A gear rack that drives a travelling mast needs a firm seat above a vehicle's floor. The rack is 20 mm square and 770 long, from 850 to 1,620 mm behind the nose; its underside is 233 above the ground, and its five M5 screws start 35 from the front end, 175 apart. The seat stands on the top edges of two steel bulkheads, 8 mm thick, at 860 and 1,457, height 203, and passes through a 34 mm wide slot in the floor sheet. The pinion pushes along the rack with 970 N, briefly 2.4 kN, and presses it sideways with up to 0.89 kN. Twenty are needed a year, for a dry workshop.

The height between bulkheads and rack is 30 mm, so a 30 × 30 square bar fills it without machining. It is sawn to the rack's 770 mm, drilled and tapped, and welded to both bulkheads. S235 suits the steel bulkheads. In the 34 mm slot the bar has 2 mm on each side.

A tube would need a 5 mm wall to give the M5 screws a full diameter of thread. But 30 × 30 tube is commonly rolled only up to 3 or 4 mm thick, 1 or 2 mm too thin. So the bar is solid, with the five holes drilled 14 deep and tapped 10 deep; it is stiffer than a 5 mm tube, and weighs 5.4 kg instead of 2.8. Five screws share the 2.4 kN peak, under 500 N each.

The worst bending is sideways, midway between the bulkheads: 890 N × 597 / 4 = 133 N·m. With the solid section's 4,500 mm³, that is 30 N/mm², and the bar gives about 0.28 mm. In normal running it is well under half of that.

The model, in build123d:

```python
"""Rack bearer. x counts from the vehicle's nose, y and z from the bar's own axis, which lies 218 above the ground."""

from build123d import *

CUT = Mode.SUBTRACT
DOWN = (0, 0, -1)
RACK_X = (850, 1620)
RACK_BEARER = 30
RACK_HOLES = [RACK_X[0] + 35 + 175 * k for k in range(5)]


def rods(d, spots, way, length, mode=Mode.ADD):
    with Locations(*[Plane(spot, z_dir=way) for spot in spots]):
        Cylinder(d / 2, length, align=(Align.CENTER, Align.CENTER, Align.MIN), mode=mode)


def drill(d, spots, way, depth):
    rods(d, spots, way, depth, CUT)


with BuildPart() as p:
    with BuildSketch(Plane.YZ.offset(RACK_X[0])):
        Rectangle(RACK_BEARER, RACK_BEARER)
    extrude(amount=RACK_X[1] - RACK_X[0])
    spots = [(x, 0, RACK_BEARER / 2) for x in RACK_HOLES]
    drill(4.2, spots, DOWN, 14)     # tapping drill
    drill(5, spots, DOWN, 10)       # M5 thread

result = p.part
```
